An unmanned helicopter's tail boom, an 80 mm tube, rests in two of these saddles, 380 mm apart, between side plates whose inner faces are 200 mm apart. From the tube's axis, each plate offers two M6 screws 14 and 42 mm down; a cap closes over the tube with M6 screws 52 mm to either side; a thin web lies under the saddle, 54 mm down, on M6 screws 25 and 75 mm either side of centre; and at the front saddle one central M6 screw from below pins the tube. The tail rotor's thrust puts up to 680 N sideways on a saddle, rain and temperatures from -20 to 50 °C are normal, and 80 are needed a year.

A block of 6061-T6, 16 mm thick, bridges the two plates and is milled in one outline with the half bore. The thickness follows from the M6 threads in its edges: it leaves 5 mm of metal on each side of them. Under the tube 14 mm remains, enough for the web's 12 mm threads beside it.

The top faces stop 1 mm below the tube's axis. The cap therefore pulls down on the tube before metal meets metal, and the joint grips. The 680 N leaves through the web's four screws, 170 N each sideways. The web carries it to the other saddle, which is pushed the opposite way, so the screws must also keep the web from turning: 680 N x 190 mm = 129 N m at each saddle, or 775 N fore and aft on each outer screw. Together that is 790 N, about 40 MPa in an M6 screw, which it bears easily. The side plates take this moment along their length, so they are not bent sideways.

Two 20 mm holes lighten the shoulders, clear of all threads. Both saddles get the central pin hole, though only the front one uses it, so there is one part to make and stock.

CAD program (FreeCAD, mm):

```python
"""Boom saddle."""

import FreeCAD as App
import Part
from FreeCAD import Vector

SIDES = (-1, 1)  # left, right
PITCH = {3: 0.5, 4: 0.7, 5: 0.8, 6: 1, 8: 1.25, 10: 1.5, 12: 1.75, 16: 2}


def facing(point, normal):
    """A place whose z looks along the normal; screws and holes go in against it."""
    return App.Placement(Vector(*point), App.Rotation(Vector(0, 0, 1), Vector(*normal)))


def holes(shape, d, depth, places):
    for place in places:
        drill = Part.makeCylinder(d / 2, depth, Vector(0, 0, -depth))
        shape = shape.cut(drill.transformed(place.toMatrix()))
    return shape


def tapped(shape, size, depth, places):
    """Blind threads, each with two pitches of tap drill below it."""
    shape = holes(shape, size, depth, places)
    return holes(shape, round(size - PITCH[size], 1), depth + 2 * PITCH[size], places)


PLATE_Y = 100
BOOM_TUBE = (80, 1.5, 165, 1900)
SADDLE = 16
SADDLE_DEPTH = 54
SADDLE_BOLTS = (-42, -14)
SADDLE_HOLES = (68, -24, 20)
CLAMP_BOLT = 52
CLAMP_GAP = 1
WEB_BOLTS = (-75, -25, 25, 75)
WEB_THREAD = 12
BOOM_PIN = facing((0, -SADDLE_DEPTH, 0), (0, -1, 0))


def saddle_end_holes():
    return [facing((s * PLATE_Y, v, 0), (s, 0, 0)) for s in SIDES for v in SADDLE_BOLTS]


def clamp_holes(v):
    return [facing((s * CLAMP_BOLT, v, 0), (0, 1, 0)) for s in SIDES]


def web_holes():
    return [facing((u, -SADDLE_DEPTH, 0), (0, -1, 0)) for u in WEB_BOLTS]


u, v, d = SADDLE_HOLES
saddle = Part.makeBox(2 * PLATE_Y, SADDLE_DEPTH - CLAMP_GAP, SADDLE, Vector(-PLATE_Y, -SADDLE_DEPTH, -SADDLE / 2))
saddle = saddle.makeFillet(2, [e for e in saddle.Edges if abs(e.BoundBox.ZLength - SADDLE) < 0.01])
saddle = saddle.cut(Part.makeCylinder(BOOM_TUBE[0] / 2, SADDLE, Vector(0, 0, -SADDLE / 2)))
saddle = holes(saddle, d, SADDLE, [facing((s * u, v, SADDLE / 2), (0, 0, 1)) for s in SIDES])
saddle = tapped(saddle, 6, 14, saddle_end_holes())
saddle = tapped(saddle, 6, 16, clamp_holes(-CLAMP_GAP))
saddle = tapped(saddle, 6, WEB_THREAD, web_holes())
saddle = holes(saddle, 6, SADDLE_DEPTH, [BOOM_PIN])

result = saddle
Part.show(result)
```
